- Rocks on a leg frame and passes the push of a ball-screw actuator to a rod that moves hip or ankle.
- 32 a year.
- Datum: pivot axis along x, at mid-width; y along the lever.
- Pivot: a fixed 12 f7 shaft, with 40 mm free between the faces on either side. The lever swings dry, without grease.
- Actuator: an eye 25 wide with a 12 mm bush, at (y 55, z −23). Its tube comes from −z. It needs a 12 f7 pin.
- Rod: a ball 26 wide with an 8 mm bore, at (y 70, z 0). It comes from +z and needs an 8 m6 pin.
- Peak loads, both ways: 3.75 kN from the actuator, 3.3 kN in the rod.

Both eyes need a pin held on each side, so the lever is a fork milled in one piece from 7075-T6. Its gap is 26.2 mm: 0.1 beside the ball and 0.6 beside the tube. The width is 37.8. Two flanged bushes add 1 mm each, which leaves 0.1 of play per side in the 40 mm space. PTFE-lined bushes in 14 mm seats run dry.

The cheeks come out 5.8 mm thick. Under the actuator's pin they see 3,750 / (2 × 12 × 5.8) = 27 MPa of bearing pressure, and under the rod's pin 36 MPa, both low for this alloy.

The pins must not creep under reversing load, so they are pressed in. The holes are reamed to 11.93 and 7.97 mm. The outline wraps the three pins with radii of 11, 10 and 8.5 mm, and the fork opens 22 mm from the pivot.

The part in build123d (millimetres):

```python
"""Lever."""

import math
from collections import namedtuple
from build123d import *

LEAD_IN = 0.4  # chamfer on seats and spigots
PIN_D = 12
BUSH_D = 14
BUSH_LEAD = 1  # chamfer for the bend under a bush's flange
DOWEL_SEAT = PIN_D - 0.07
PRESS = 0.03  # holes for m6 dowels are reamed this much under size
LEVER_W, LEVER_GAP, LEVER_R = 37.8, 26.2, 11
LEVER_ROD, LEVER_TUBE = (70, 0), (55, -23)  # the two pins of a lever, from its pivot
ROD_PIN = 8
X, Y, Z = Vector(1, 0, 0), Vector(0, 1, 0), Vector(0, 0, 1)
ADD = Mode.ADD
CUT = Mode.SUBTRACT
Boss = namedtuple("Boss", "u v r")  # a circle that an outline wraps


def on(axis, level, places):
    """Places on a plane across an axis, as points. They are (y, z) across x, (x, z) across y and (x, y) across z."""
    return [Vector({"x": (level, u, v), "y": (u, level, v), "z": (u, v, level)}[axis]) for u, v in places]


def outline(nodes):
    """A face through corners (u, v), rounded corners (u, v, radius) and Boss circles."""
    if sum(a[0] * b[1] - b[0] * a[1] for a, b in zip(nodes, [*nodes[1:], nodes[0]])) < 0:
        nodes = nodes[::-1]
    lines, edges = [], []
    for a, b in zip(nodes, [*nodes[1:], nodes[0]]):
        (p, r), (q, s) = [(Vector(n[0], n[1]), n.r if isinstance(n, Boss) else 0) for n in (a, b)]
        run = (q - p).normalized().rotate(Axis.Z, math.degrees(math.asin((r - s) / (q - p).length)))
        lines.append([p + run.cross(Z) * r, q + run.cross(Z) * s, run])
    for node, before, after in zip(nodes, [lines[-1], *lines], lines):
        corner, bend = Vector(node[0], node[1]), before[2] - after[2]
        if isinstance(node, Boss):
            edges.append(Edge.make_three_point_arc(before[1], corner + bend.normalized() * node.r, after[0]))
        elif len(node) > 2 and node[2]:
            half = math.acos(before[2].dot(after[2])) / 2
            before[1], after[0] = corner - before[2] * node[2] * math.tan(half), corner + after[2] * node[2] * math.tan(half)
            edges.append(Edge.make_three_point_arc(before[1], corner - bend.normalized() * node[2] * (1 / math.cos(half) - 1), after[0]))
        else:
            edges.append(None)
    return Face(Wire([e for arc, line in zip(edges, lines) for e in (arc, Edge.make_line(*line[:2])) if e is not None]))


def rectangle(u0, u1, v0, v1, r=0):
    return outline([(u0, v0, r), (u1, v0, r), (u1, v1, r), (u0, v1, r)])


def prism(axis, faces, start, end, mode=ADD, both=False):
    """Extrudes outlines along an axis, from start to end; both: on the other side of the middle too."""
    plane = {"x": Plane.YZ, "y": Plane.XZ, "z": Plane.XY}[axis]
    along = {"x": X, "y": Y, "z": Z}[axis]
    faces = [outline(f) if isinstance(f, list) else f for f in (faces if isinstance(faces, tuple) else (faces,))]
    spans = [(start, end), (-start, -end)] if both else [(start, end)]
    add([Solid.extrude((plane * f).moved(Pos(along * a)), along * (b - a)) for f in faces for a, b in spans], mode=mode)


def spun(profile):
    """The solid of a profile of (radius, z) corners about z."""
    return Solid.revolve(Plane.XZ * (outline(profile) if isinstance(profile, list) else profile), 360, Axis.Z)


def facing(at, way):
    """A place whose z points that way."""
    return Location(Plane(at, x_dir=Y if abs(Vector(way).X) > 0.9 else X, z_dir=way))


def holes(points, way, profile):
    tool = spun([(0, -0.01), (profile[0][0], -0.01), *profile])
    add([facing(p, way) * tool for p in points], mode=CUT)


def seat(points, way, d, depth, through=True, lead=LEAD_IN):
    """H7 holes with a lead-in: reamed up to 25, bored above."""
    far = depth + 0.01 * through
    holes(points, way, [(d / 2 + lead, 0), (d / 2, lead), (d / 2, far), (0, far)])


def bush_seats(at, way, outer, inner, other=None):
    """Two lugs that are reamed in line; a flanged bush goes into each from its outside."""
    for s, face in ((1, outer), (-1, other or outer)):
        seat([at + way * s * face], -way * s, BUSH_D, face - inner, lead=BUSH_LEAD)


gap = LEVER_GAP / 2
with BuildPart() as lever:
    prism("x", [Boss(0, 0, LEVER_R), (24, -10, 30), Boss(*LEVER_TUBE, 10), Boss(*LEVER_ROD, 8.5), (30, 7, 30)], -LEVER_W / 2, LEVER_W / 2)
    prism("z", rectangle(-gap, gap, 22, 120, 8), -50, 20, CUT)  # fork
    bush_seats(Vector(), X, LEVER_W / 2, 0)
    seat(on("x", LEVER_W / 2, [LEVER_TUBE]), -X, DOWEL_SEAT, LEVER_W)
    seat(on("x", LEVER_W / 2, [LEVER_ROD]), -X, ROD_PIN - PRESS, LEVER_W)

result = lever.part
```
